An air valve sits on the rear of our robot column, at a height where people pass. Give it a cover that comes off for service.

The column is 180 mm square with 20 mm corner radii; its rear face is flat between them. Heights are from the floor. With its screw heads the valve stands 38 mm off the face. It is 64 mm wide, centred, and reaches from 871 to 965 mm. Its two air tubes and its lead drop from it and enter the column through a 44 mm hole at 820 mm, so they need cover too. Two M4 threads for your part are at 1,006 mm, 45 mm either side of the middle.

A ledge below has its top at 766 mm, and another cover begins at 1,046 mm. The valve warms slightly. Expect hands and sleeves on the outside, but no load. 120 a year.

The column can be the back of the box, so the cover needs only a front, two sides, a lid and a tab. All of them fold from one sheet of 2 mm DC01, laser cut. I have it tumbled before coating, because hands meet its edges.

It is 150 mm wide and stands 50 mm off the column, which leaves 10 mm in front of the valve's screw heads. It runs from 769 to 990 mm, so the tubes' bend and the 44 mm hole are hidden. The bottom is open, 3 mm above the ledge, and a 3 mm slit remains under the lid, so warm air can pass.

The tab rises 28 mm above the lid and has two 4.5 mm holes at the M4 threads. Two screws free the whole cover. The sides end 1 to 2 mm off the column, so a push at the unfastened lower end soon finds support.

CAD program (CadQuery, mm):

```python
"""Valve box."""

import cadquery as cq

BOTH = (1, -1)
M4_CLEAR = 4.5

COLUMN_W = 180
SHEET = 2
VALVE_BOX = (-140, 75, 769, 990)
VALVE_BOX_SCREWS = [(side * 45, 1006) for side in BOTH]
COLUMN_FACE = COLUMN_W / 2

back, side, low, high = VALVE_BOX

front = (
    cq.Workplane("XZ")
    .polyline(
        [
            (-COLUMN_FACE - SHEET, high + 28),
            (-COLUMN_FACE - SHEET, high),
            (back, high),
            (back, low),
            (back + SHEET, low),
            (back + SHEET, high - SHEET),
            (-COLUMN_FACE, high - SHEET),
            (-COLUMN_FACE, high + 28),
        ]
    )
    .close()
    .extrude(side - 5, both=True)
)
for x, z, radius in [
    (-COLUMN_FACE, high - SHEET, 2 * SHEET),
    (-COLUMN_FACE - SHEET, high, SHEET),
    (back, high, 2 * SHEET),
    (back + SHEET, high - SHEET, SHEET),
]:
    front = front.edges("|Y").edges(cq.selectors.NearestToPointSelector((x, 0, z))).fillet(radius)

depth = -COLUMN_FACE - 1 - back
height = high - 5 - low
inside = (
    cq.Workplane("XY", origin=(back + SHEET, 0, low))
    .box(depth - SHEET, 2 * (side - SHEET), height, centered=(False, True, False))
    .edges("|Z and <X")
    .fillet(SHEET)
)
sides = (
    cq.Workplane("XY", origin=(back, 0, low))
    .box(depth, 2 * side, height, centered=(False, True, False))
    .edges("|Z and <X")
    .fillet(2 * SHEET)
    .cut(inside)
)

screws = (
    cq.Workplane("YZ", origin=(-COLUMN_FACE, 0, 0))
    .pushPoints(VALVE_BOX_SCREWS)
    .circle(M4_CLEAR / 2)
    .extrude(-SHEET)
)

result = front.union(sides).cut(screws)
```
